The spoked drive wheels of a marking robot need a cover on their outer side, to keep grass, paint and fingers out of the spokes. Distances out are from the wheel's middle plane.

- The rim offers a flat side face 14 mm out, from radius 141 to 159.5 mm. It can't be drilled.
- The hub turns with the wheel. Its screw heads reach 33.2 mm out at radius 65 to 73, and its middle reaches 39 mm out within radius 20.
- The fixed axle passes through the centre. A fixed frame plate stands 50 mm out.
- The wheel turns at up to 80 rpm, in sun, rain and hose water.
- 800 a year, with little money for tools.

The cover has to clear the hub and still stay inside the frame plate, so it is a shallow dome. It rises 29 mm from the rim. With 1 mm of foam tape between them, that leaves about 3 mm over the hub's screw heads and nearly 5 mm to the fixed plate at the centre hole.

I vacuum form it from ASA, which stands sunlight without paint. A dome this flat leaves its tool easily, and one raised tool costs far less than an injection mould. The wall is 2 mm.

Outside the dome lies a flat land 6 mm wide, out to radius 146. It overlaps the rim's side face by 5 mm all round, enough for a ring of foam tape, so the rim stays undrilled. The 48 mm centre hole clears the raised middle of the hub by 4 mm all round. A router cuts the hole and the edge after forming.

The part in build123d (millimetres):

```python
"""Wheel disc. z points outward from the land's inner face, which lies 15 mm out from the wheel's middle plane: 14 mm of rim and 1 mm of tape."""

from build123d import *

DISC_R, DISC_T, DISC_RISE, DISC_HOLE, DISC_LAND = 146, 2, 29, 48, 6
CUT = Mode.SUBTRACT


def rounds(points, d, plane=Plane.XY):
    with BuildSketch(plane, mode=Mode.PRIVATE) as s:
        with Locations(*points):
            Circle(d / 2)
    return s.sketch


def pierce(sketch, t):
    extrude(sketch, t, both=True, mode=CUT)


def disc_face(lift):
    """Corners of the wheel disc's dome, lift above its inner face: crown, foot of the dome, edge."""
    return (0, DISC_RISE + lift), (DISC_R - DISC_LAND + lift * 0.2, lift), (DISC_R, lift)


with BuildPart() as p:
    with BuildSketch(Plane.XZ):
        with BuildLine():
            for crown, foot, edge in (disc_face(0), disc_face(DISC_T)):
                TangentArc(crown, foot, tangent=(1, 0))
                Line(foot, edge)
            Line((0, DISC_RISE), (0, DISC_RISE + DISC_T))
            Line((DISC_R, 0), (DISC_R, DISC_T))
        make_face()
    revolve()
    pierce(rounds([(0, 0)], DISC_HOLE), 2 * DISC_RISE)

result = p.part
```
